- Pivot at one lower corner of a fold-down service door; each door has two.
- It passes, in this order from inside the door, a 4 mm arm, the door's 1.5 mm flange, a 1 mm gap and a 4 mm lug on the frame. All holes are 6.3 mm.
- The neighbouring door's flange stands 36 mm away and has the same pin on the same axis, which leaves each pin 18 mm of room beyond its flange.
- The pin goes in from inside the open door, and must come out again by hand tools when a door is replaced.
- Worst load: someone leans on the open door, which puts 1.1 kN across the pin.
- Opened a few times a week, indoors.
- 160 a year.

A removable pin needs a stop at each end. This one has a turned head, 10 mm across and 2 thick, on the inside, and a groove for a standard E-clip on the outside. A screwdriver takes the clip off, and the door is free.

The shank is 6 mm, a loose fit in the 6.3 mm holes, which suits a coated door. The load of 1.1 kN over 28 mm² is 39 MPa in shear. Between arm and lug, 6.5 mm apart, it also bends the pin with 1.1 kN x 6.5 / 2 = 3.6 Nm, or 170 MPa. Free-cutting steel takes both, and it turns cleanly from bright bar.

The stack is 4 + 1.5 + 1 + 4 = 10.5 mm. The groove starts 11 mm under the head, so 0.5 mm of play remains and the door doesn't bind. It is 5 mm across and 0.8 wide. Another 2.2 mm of shank beyond it backs the clip. Both ends are chamfered 0.5 mm, and the pin is zinc plated.

The part in build123d (millimetres):

```python
"""Hinge pin. Goes in from inside the open door; z = 0 is under its head."""

from build123d import *

SKIN = 1.5
HINGE_D = 6
LUG_T, LUG_PLAY = 4, 1
HINGE_GRIP, CLIP_GROOVE = 2 * LUG_T + LUG_PLAY + SKIN + 0.5, (5, 0.8)  # DIN 6799
HINGE_PIN_L, HINGE_HEAD = HINGE_GRIP + 3, (10, 2)
LEAD_IN = 0.5  # chamfer on both ends
ON = (Align.CENTER, Align.CENTER, Align.MIN)


def lathe_section(*points):
    """Half the section of a turned piece, as (radius, z)."""
    with BuildSketch(Plane.XZ) as section:
        Polygon(*points, align=None)
    return section.sketch


def rims(part, *radii):
    """The round edges of those radii on a turned piece's two end faces."""
    levels = part.edges().filter_by(GeomType.CIRCLE).group_by(Axis.Z)
    return [edge for edge in levels[0] + levels[-1] if any(abs(edge.radius - r) < 0.01 for r in radii)]


def ring(outside, bore, length):
    with BuildPart() as piece:
        Cylinder(outside / 2, length, align=ON)
        Cylinder(bore / 2, length, align=ON, mode=Mode.SUBTRACT)
    return piece.part


head, shank = HINGE_HEAD[0] / 2, HINGE_D / 2
with BuildPart() as pin:
    revolve(lathe_section((0, -HINGE_HEAD[1]), (head, -HINGE_HEAD[1]), (head, 0), (shank, 0), (shank, HINGE_PIN_L), (0, HINGE_PIN_L)), Axis.Z)
    chamfer(rims(pin.part, head, shank), LEAD_IN)
    with Locations((0, 0, HINGE_GRIP)):
        add(ring(2 * HINGE_D, *CLIP_GROOVE), mode=Mode.SUBTRACT)

result = pin.part
```
